After a servo motor's stator is wound, something has to close each of its twelve slots so that no wire can reach the 4.5 mm mouth toward the rotor. It is pushed in from the end, between the wires and the two lips of the slot liner that lie either side of the mouth; there the lined slot is 13.8 mm wide and the gap is 0.55 mm high, and the liner is 81 mm long, 3 mm past the 75 mm core at each end. The winding runs on a 200 to 240 V supply and is switched off at 145 °C, varnish fixes everything afterwards, and 360,000 pieces are needed a year.

A flat strip does this job, so it is cut on a steel-rule die from polyester film, faced with aramid paper to bear the winding's heat.

It is 0.5 mm thick, nearly the whole of the 0.55 mm gap, so it stays stiff enough to push through 81 mm of slot and lies close under the wires.

At 13 mm wide it leaves 0.4 mm at each side of the slot, and it laps each liner lip by (13 - 4.5) / 2 = 4.25 mm. That lap is the insulation path from the wires round to the steel at the mouth.

Its length matches the liner's 81 mm, so the 3 mm beyond the core is covered at both ends too. The corners are rounded to 1 mm, so that they don't catch on the liner as the strip goes in.

The part in build123d (millimetres):

```python
"""Slot wedge."""

from build123d import *

CORE_Z = 35
CORE_END = 110
LINER_CUFF = 3
WEDGE_T = 0.5
WEDGE_W = 13
CORE_L = CORE_END - CORE_Z


def both_sides(half):
    """An outline that is symmetric about x, from its corners on the +y side."""
    return [(x, -y, *r) for x, y, *r in reversed(half) if y] + half


def outline(corners, plane=Plane.XY):
    """A sketch through corners (x, y) or (x, y, radius)."""
    if sum(a[0] * b[1] - b[0] * a[1] for a, b in zip(corners, [*corners[1:], corners[0]])) < 0:
        corners = corners[::-1]
    with BuildSketch(plane) as sketch:
        Polygon(*[c[:2] for c in corners], align=None)
        for radius in sorted({c[2] for c in corners if len(c) > 2 and c[2]}):
            spots = [Vector(c[:2]) for c in corners if c[2:] == (radius,)]
            fillet([v for v in sketch.vertices() if any((Vector(v) - s).length < 1e-4 for s in spots)], radius)
    return sketch.sketch


WEDGE_L = CORE_L + 2 * LINER_CUFF
WEDGE = both_sides([(WEDGE_L / 2, WEDGE_W / 2, 1), (-WEDGE_L / 2, WEDGE_W / 2, 1)])

with BuildPart() as wedge:
    extrude(outline(WEDGE), WEDGE_T)

result = wedge.part
```
